- Member of a vacuum gripper's frame. Two hang under the gripper plate, two carry the suction modules. All four should be one part.
- It fits between two cross members whose inner faces are 610 mm apart. An M12 screw comes through each, on the centre of the bar's end, and reaches in 23 mm.
- Datum: middle of the bar's length. M8 screws cross it at ±56 and ±136 mm, into threads in the plate (10 mm thick) or in the modules (13 mm).
- Their heads must lie below the surface.
- Load: up to 1 kN at each end.
- Users want to clamp sensors and hoses anywhere along it.
- Every kilogram counts against payload.
- 400 a year.

Sensors and hoses that can be clamped anywhere suggest a slotted profile. Here that is 60 x 60 mm in aluminium 6063-T6, with a T-slot in each side and hollow corners, sawn to 610 mm.

Strength isn't the issue: even if the inner screws held the bar alone, 1 kN at the end, 249 mm beyond them, is 249 N m. The drilled section's modulus is about 17,200 mm³, so it sees some 15 MPa at most.

Four 9 mm holes run right across, at ±56 and ±136 mm. From one side they are opened to 14 mm down to just below the slot's floor. The M8 heads then sit 14.2 mm deep on the solid core and don't spread the slot's lips. Since the pattern is symmetrical, the same bar works screwed upward or downward.

The core also takes an M12 thread at each end, 30 mm deep, so no brackets are needed.

The part in build123d (millimetres):

```python
"""Frame bar."""

from typing import NamedTuple
from build123d import *

class Holes(NamedTuple):
    """A pattern of holes in a face. kind: drill, tap or ream. head: a counterbore (diameter, depth); sink: a countersink's diameter."""
    spots: list
    d: float
    depth: float
    kind: str = "drill"
    through: bool = True
    head: tuple = ()
    sink: float = 0
    pitch: float = 0


def corners(x, y):
    return [(x, y), (-x, y), (-x, -y), (x, -y)]


def endwise(x, y, z, way=1):
    """A place whose z axis points toward +x or -x."""
    return Plane((x, y, z), x_dir=(0, 1, 0), z_dir=(way, 0, 0)).location


SIDES = NEAR, FAR = -1, 1
PITCH = {3: 0.5, 4: 0.7, 5: 0.8, 6: 1, 8: 1.25, 10: 1.5, 12: 1.75, 16: 2, 20: 2.5, 24: 3}
FRAME, BAR, BAR_SLOT = 730, 60, (10, 6, 20, 14)
BAR_LENGTH = FRAME - 2 * BAR
INNER_BAR_AT = 115
MODULE_AT = 96
MODULE_BOLT = 40
GRIP_SPOTS = corners(MODULE_AT - MODULE_BOLT, INNER_BAR_AT) + corners(MODULE_AT + MODULE_BOLT, INNER_BAR_AT)


def spun(points, radii={}):
    """A half section (r, z) revolved about z; radii rounds corners by their number."""
    with BuildPart() as body:
        with BuildSketch(Plane.XZ) as section:
            Polygon(*points, align=None)
            for k, r in radii.items():
                fillet(section.vertices().sort_by_distance((*points[k], 0))[0], r)
        revolve(axis=Axis.Z)
    return body.part


def cut(*shapes):
    add(list(shapes), mode=Mode.SUBTRACT)


def drill(place, holes):
    """A pattern of holes into a face. A blind thread is drilled three pitches deeper."""
    r, depth = holes.d / 2, holes.depth + 0.5 * holes.through
    points = [(0, 0), (r, 0), (r, -depth)]
    if holes.head:
        points[1:2] = [(holes.head[0] / 2, 0), (holes.head[0] / 2, -holes.head[1]), (r, -holes.head[1])]
    if holes.sink:
        points[1:2] = [(holes.sink / 2, 0), (r, r - holes.sink / 2)]
    if holes.kind == "tap" and not holes.through:
        pitch = holes.pitch or PITCH[holes.d]
        points += [(r - pitch / 2, -depth), (r - pitch / 2, -depth - 3 * pitch)]
    hole = spun([*points, (0, points[-1][1])])
    cut(*[place * Pos(x, y) * hole for x, y in holes.spots])


def bar_section():
    """A 60 x 60 profile: a T-slot in each side, and a hollow in each corner."""
    mouth, lip, wide, deep = BAR_SLOT
    a = BAR / 2
    side = [(a, -a + 2), (a, -mouth / 2), (a - lip, -mouth / 2), (a - lip, -wide / 2), (a - deep, -wide / 2), (a - deep, wide / 2), (a - lip, wide / 2), (a - lip, mouth / 2), (a, mouth / 2), (a, a - 2)]
    turns = [lambda u, v: (u, v), lambda u, v: (-v, u), lambda u, v: (-u, -v), lambda u, v: (v, -u)]
    return [t(*p) for t in turns for p in side], [[(x + u, y + v) for u, v in corners(6.5, 6.5)] for x, y in corners(20, 20)]


def extruded(section, length):
    with BuildSketch(Plane.YZ) as face:
        Polygon(*section[0], align=None)
        for hollow in section[1]:
            Polygon(*hollow, align=None, mode=Mode.SUBTRACT)
    extrude(face.sketch, length / 2, both=True)


BAR_HOLES = Holes([(x, 0) for x, y in GRIP_SPOTS if y > 0], 9, BAR, head=(14, BAR_SLOT[3] + 0.2))
BAR_TAP = Holes([(0, 0)], 12, 30, "tap", through=False)

with BuildPart() as bar:
    extruded(bar_section(), BAR_LENGTH)
    drill(Pos(0, 0, BAR / 2), BAR_HOLES)
    for side in (NEAR, FAR):
        drill(endwise(side * BAR_LENGTH / 2, 0, 0, side), BAR_TAP)

result = bar.part
```
